Body and cylinder of a small air gripper for a robot wrist. Heights run from the middle of the open lower end; X is the jaw direction.

- Piston: 25.28 mm, with O-ring; its boss stops at height 32.
- Bushing: 25.32 mm body with O-ring, ending at 10.4; 27.85 mm flange from 3.6 to 4.6. A 27.6 x 0.8 mm washer and a 28 x 1.2 snap ring, upper face at 2.8, hold it.
- Air at 7 bar must reach heights 28.5 to 32 and 10.4 to 12.9, from two 1/8 NPT fittings, 14 mm across, on the front.
- Top: four #10-24 screws on a 32.5 mm square; 4 mm dowels at (-18, 9.2) and (18, -9.2).
- Underneath: two walls, 12.7 mm thick and 19.05 mm apart, with M4 screws at (±11.5, ±17.03) and 4 mm dowels at (±17.75, ±17.03).
- Oil mist, dust, knocks. 800 a year.

The block is its own cylinder, so I mill it from 6061-T6 bar and hard anodise it against wear, then polish the bore for the seals. Its 44.45 mm square matches the outer faces of the walls.

The 25.4 mm bore is blind. It stops at 32 mm and leaves a 4 mm floor, which air at 7 bar stresses to 0.75 x 0.7 x 12.7² / 4² = 5.3 MPa. The open end steps out to 28 mm for flange and ring, with 0.2 mm of end play. A 20° cone leads the O-rings in.

Only 9.5 mm lies between front face and bore, too little for a taper tap. The ports are straight 1/8-27 threads, 7.1 mm deep and 15.9 mm apart, so the fittings clear each other by 1.9 mm. From each port floor a 1.1 mm passage, set above the port's centre, reaches its chamber. Drilling the passages before boring lets the boring tool remove their burrs.

The part in FreeCAD (millimetres):

```python
"""Cylinder block. Origin: the middle of the open end."""

import math
import FreeCAD as App
import Part
from FreeCAD import Vector

MOUNT_THREAD = (4.83, 25.4 / 24, 3.8, 5.7)  # #10-24 UNC, its size
PORT_THREAD = (10.05, 25.4 / 27, 8.8, 10.4)  # 1/8-27 NPSF (ASME B1.20.3), the straight port for NPT and NPTF fittings
SCREW_THREAD = (4, 0.7, 3.3, 4.6)  # M4, 2.8 N m with thread locker
DRILL_POINT = 140
TAP_RUNOUT = 3  # pitches of drilled hole beyond a blind thread
REAM_STOCK, REAM_RUNOUT = 0.2, 0.8  # on the diameter; drilled beyond the reamer
LEAD_IN = 0.5
PRESS = 0.02
SEAL_LEAD_ANGLE, BORE_LEAD = 20, 1.5  # cone that the O-rings pass
BORE_LEAD_R = BORE_LEAD * math.tan(math.radians(SEAL_LEAD_ANGLE))
BLOCK_W, BLOCK_H = 44.45, 36
BLOCK_CORNER_R, BLOCK_TOP_R = 1.6, 1.5
MOUNT_PITCH, MOUNT_DEPTH = 32.5, 9.5
DOWEL_D, DOWEL_DEPTH, DOWEL_MOUTH = 4, 6, 4.4  # H7, for ISO 8734 dowels
DOWEL_X, DOWEL_Y = 18, 9.2
DOWELS = [(-DOWEL_X, DOWEL_Y), (DOWEL_X, -DOWEL_Y)]
PORT_DROP, PORT_PITCH = 9.8, 15.9
PORTS = [BLOCK_H - PORT_DROP, BLOCK_H - PORT_DROP - PORT_PITCH]  # the upper one opens, the lower one closes
PORT_THREAD_DEPTH, PORT_DEPTH = 7.1, 8.55  # pitch diameter 9.42: a fitting wedges 3 deep, and has over 4 turns of full thread left
PASSAGE_D, PASSAGE_RISES = 1.1, (2.5, 1.4)  # from port to chamber; throttles the piston to 260 mm/s at most
PASSAGES = [z + rise for z, rise in zip(PORTS, PASSAGE_RISES)]
BORE_D = 25.4
END_WALL = 4
BORE_DEPTH = BLOCK_H - END_WALL
SEAT_D, RING_GROOVE_D, RING_GROOVE_W, RING_MARGIN = 28, 29.4, 1.3, 1.6
RING_T = 1.2
RING_PLAY = 0.2  # more than washer, flange and groove stray together; the air keeps the stack on the ring
WASHER_T = 0.8
WASHER_Z = RING_MARGIN + RING_T
BUSHING_Z = WASHER_Z + WASHER_T
FLANGE_T = 1
SEAT_DEPTH = BUSHING_Z + FLANGE_T + RING_PLAY
WALL_T = 12.7
CHANNEL = BLOCK_W - 2 * WALL_T
SCREW_PITCH = 23
SCREW_INSET = 7.5
SCREW_DEPTH = 11
SCREW_Y = CHANNEL / 2 + SCREW_INSET
WALL_DOWEL_PITCH = 35.5
DOWEL_PRESS_D = DOWEL_D - PRESS


def point_length(d):
    """Length of a drill's point."""
    return d / 2 / math.tan(math.radians(DRILL_POINT / 2))


def flat_hole(d, depth):
    return Part.makeCylinder(d / 2, depth, Vector(0, 0, -depth))


def countersink(d):
    return Part.makeCone(0, d / 2, d / 2, Vector(0, 0, -d / 2))


def drilled_hole(d, depth):
    length = point_length(d)
    point = Part.makeCone(0, d / 2, length, Vector(0, 0, -depth - length))
    return flat_hole(d, depth).fuse(point)


def tapped_hole(thread, depth):
    major, pitch, drill, mouth = thread
    hole = drilled_hole(drill, depth + TAP_RUNOUT * pitch)
    return hole.multiFuse([flat_hole(major, depth), countersink(mouth)]).removeSplitter()


def dowel_hole(d=DOWEL_D):
    hole = drilled_hole(DOWEL_D - REAM_STOCK, DOWEL_DEPTH + REAM_RUNOUT)
    return hole.multiFuse([flat_hole(d, DOWEL_DEPTH), countersink(DOWEL_MOUTH)]).removeSplitter()


def grid(x_pitch, y_pitch):
    return [(x, y) for x in (-x_pitch / 2, x_pitch / 2) for y in (-y_pitch / 2, y_pitch / 2)]


def from_top(hole, points):
    return [hole.translated(Vector(x, y, BLOCK_H)) for x, y in points]


def from_bottom(hole, points):
    turned = hole.rotated(Vector(0, 0, 0), Vector(1, 0, 0), 180)
    return [turned.translated(Vector(x, y, 0)) for x, y in points]


def from_front(hole, heights):
    turned = hole.rotated(Vector(0, 0, 0), Vector(1, 0, 0), 90)
    return [turned.translated(Vector(0, -BLOCK_W / 2, z)) for z in heights]


block = Part.makeBox(BLOCK_W, BLOCK_W, BLOCK_H, Vector(-BLOCK_W / 2, -BLOCK_W / 2, 0))
block = block.makeFillet(BLOCK_CORNER_R, [e for e in block.Edges if abs(e.CenterOfMass.z - BLOCK_H / 2) < 0.01])
block = block.makeFillet(BLOCK_TOP_R, [e for e in block.Edges if e.CenterOfMass.z > BLOCK_H - 0.01])

# blind bore with the bushing's step
profile = [(0, 0), (SEAT_D / 2 + LEAD_IN, 0), (SEAT_D / 2, LEAD_IN), (SEAT_D / 2, SEAT_DEPTH),
           (BORE_D / 2 + BORE_LEAD_R, SEAT_DEPTH), (BORE_D / 2, SEAT_DEPTH + BORE_LEAD),
           (BORE_D / 2, BORE_DEPTH), (0, BORE_DEPTH), (0, 0)]
bore = Part.Face(Part.makePolygon([Vector(x, 0, z) for x, z in profile]))
block = block.cut(bore.revolve(Vector(0, 0, 0), Vector(0, 0, 1), 360))
block = block.cut(Part.makeCylinder(RING_GROOVE_D / 2, RING_GROOVE_W, Vector(0, 0, RING_MARGIN)))

# mounting face
holes = from_top(tapped_hole(MOUNT_THREAD, MOUNT_DEPTH), grid(MOUNT_PITCH, MOUNT_PITCH))
holes += from_top(dowel_hole(), DOWELS)

# seats of the walls
holes += from_bottom(tapped_hole(SCREW_THREAD, SCREW_DEPTH), grid(SCREW_PITCH, 2 * SCREW_Y))
holes += from_bottom(dowel_hole(DOWEL_PRESS_D), grid(WALL_DOWEL_PITCH, 2 * SCREW_Y))

major, _, drill, mouth = PORT_THREAD
port = flat_hole(drill, PORT_DEPTH).multiFuse([flat_hole(major, PORT_THREAD_DEPTH), countersink(mouth)])
holes += from_front(port.removeSplitter(), PORTS)
for hole in holes:
    block = block.cut(hole)
for passage in from_front(flat_hole(PASSAGE_D, BLOCK_W / 2), PASSAGES):
    block = block.cut(passage)

result = block.removeSplitter()
Part.show(result)
```
